This is the fixed lower half of a music stand's pole. Measure from its lower end. Outside, it is welded between three hub walls that stand 7.1 mm from the axis, passes through a runner bored 14.5 mm, and takes a collar whose socket ribs measure 13.9 mm across, pressed 14 mm onto its top. Inside slides a 10 mm tube with an 11.8 mm plastic head below its end. That end stands at 6.8 mm when fully down, must travel at least 400 mm, and must be stopped with at least 50 mm of overlap. The collar rises 13 mm above this tube and must stay below 512 mm, where the lowered inner tube begins to widen. A hand's 20 N at a ledge's tip, 215 mm from the axis, bends the pole with 4.3 N m, and a clamp screw presses on its side with 500 N. It is stored in damp cupboards; 100,000 are needed a year.

The neighbours call for 14 mm outside, and the head for a bore a little over 11.8 mm. Stock S355 tube of 14 × 0.9 mm gives 12.2 mm, so the head slides with 0.4 mm of play. The 4.3 N m makes only 4,300 / 114 = 38 MPa.

The length is 482 mm. The collar's top then lies at 495 mm, 17 mm below the widening.

Three ball dimples, 52 mm under the top, stop the head. They reach in to 5.4 mm from the axis: the inner tube, of 5 mm radius, passes, while the head, of 5.9 mm, is caught. This leaves 422 mm of travel and 54 mm of overlap. The dimples are struck once the inner tube is in, since the head could not pass them afterwards.

The tube is sawn to length and powder-coated against the damp.

The model, in OpenSCAD:

```openscad
// Lower tube.

$fn = 96;

lower_d = 14;
lower_wall = 0.9;
lower_l = 482;
dimple_r = 2;  // three ball dimples under the tube's top stop the inner tube's head
dimple_h = 0.7;
dimple_down = 52;
dimple_at = lower_d / 2 - dimple_h + dimple_r;  // centre of the ball that strikes it
dimpled = true;
eps = 0.01;

module dimple_balls(r) {
    for (a = [90, 210, 330])
        rotate([0, 0, a])
            translate([dimple_at, 0, lower_l - dimple_down])
                sphere(r = r);
}

module bore() {
    translate([0, 0, -eps])
        cylinder(d = lower_d - 2 * lower_wall, h = lower_l + 2 * eps);
}

module tube() {
    difference() {
        cylinder(d = lower_d, h = lower_l);
        // the wall bulges into the bore behind each dimple
        difference() {
            bore();
            if (dimpled) dimple_balls(dimple_r + lower_wall);
        }
        if (dimpled) dimple_balls(dimple_r);
    }
}

tube();
```
